When a pool robot is lifted out, the water inside must run out through slots in its floor; while the pump runs, this part has to keep those slots shut against up to 4 kPa of suction from above. Measured on the flat underside from the middle slot's centre line, the three slots are 6 mm wide at x -9, 0 and 9 and run from y -16 to 26. Two barbed pegs stand at x ±9, y -27, each with a 3 x 2.9 mm neck, 1.6 mm long, under a barb 5.6 mm wide, and neighbours leave room from x -19 to 19 and y -36 to 46. Against both x sides of each neck the mould leaves a window through the floor, 2.3 mm wide in x and 3.2 mm in y, which this part must cover too. The water is chlorinated, at 5 to 45 °C, and 120,000 are needed a year.

The part must seal under slight suction and fall open under the weight of water, so a soft sheet that bends is enough and no hinge is needed. EPDM stands chlorinated water. A steel-rule die cuts the outline and both holes in one stroke.

The sheet is 1.5 mm thick, which leaves 0.1 mm under the barbs. It spans only 6 mm at each slot, so suction cannot pull it through. At 34 x 64 mm it overlaps the slots by 5 mm at the sides and at the free end. The 4.2 mm holes stretch over the 5.6 mm barbs and spring back behind them. Both lie at one end, so the rest swings down from there. The sheet also covers the four windows beside the necks, but for 0.6 mm inside each hole's edge, and there the barb leaves only the 0.1 mm gap. The corners have a 4 mm radius.

The part in build123d (millimetres):

```python
"""Drain flap."""

import math
from build123d import *

DRAIN_PEGS = [(-9, -27), (9, -27)]
PEG_HOLE = 4.2
FLAP_T = 1.5


def box(x0, x1, y0, y1, r=0):
    return [(x0, y0, r), (x1, y0, r), (x1, y1, r), (x0, y1, r)]


def corners(points, grow=0.0, z=0.0):
    """An outline through (x, y) or (x, y, radius), moved outward by grow: for each corner its point, or the three points of its arc."""
    spots = [Vector(p[0], p[1], z) for p in points]
    hand = math.copysign(1, sum(a.cross(b).Z for a, b in zip(spots, spots[1:] + spots[:1])))
    found = []
    for k, p in enumerate(points):
        a, b = (spots[k] - spots[k - 1]).normalized(), (spots[(k + 1) % len(spots)] - spots[k]).normalized()
        at = spots[k] + Vector(a.Y + b.Y, -a.X - b.X) * (hand * grow / (1 + a.dot(b)))
        if len(p) < 3 or not p[2]:
            found.append([at])
            continue
        r, half = max(p[2] + grow * math.copysign(1, hand * a.cross(b).Z), 0.3), math.acos(a.dot(b)) / 2
        found.append([at - a * r * math.tan(half), at + (b - a).normalized() * r * (1 / math.cos(half) - 1), at + b * r * math.tan(half)])
    return found


def edges_through(found):
    edges = []
    for this, following in zip(found, found[1:] + found[:1]):
        edges += [Edge.make_three_point_arc(*this)] if len(this) > 1 else []
        edges += [Edge.make_line(this[-1], following[0])] if (this[-1] - following[0]).length > 1e-6 else []
    return edges


def outline(points, grow=0.0, z=0.0):
    return Wire(edges_through(corners(points, grow, z)))


DRAIN_FLAP = box(-17, 17, -33, 31, 4)
shape = DRAIN_FLAP
pegs = DRAIN_PEGS

with BuildPart() as sheet:
    with BuildSketch():
        add(Face(outline(shape)))
        with Locations(*pegs):
            Circle(PEG_HOLE / 2, mode=Mode.SUBTRACT)
    extrude(amount=FLAP_T)

result = sheet.part
```
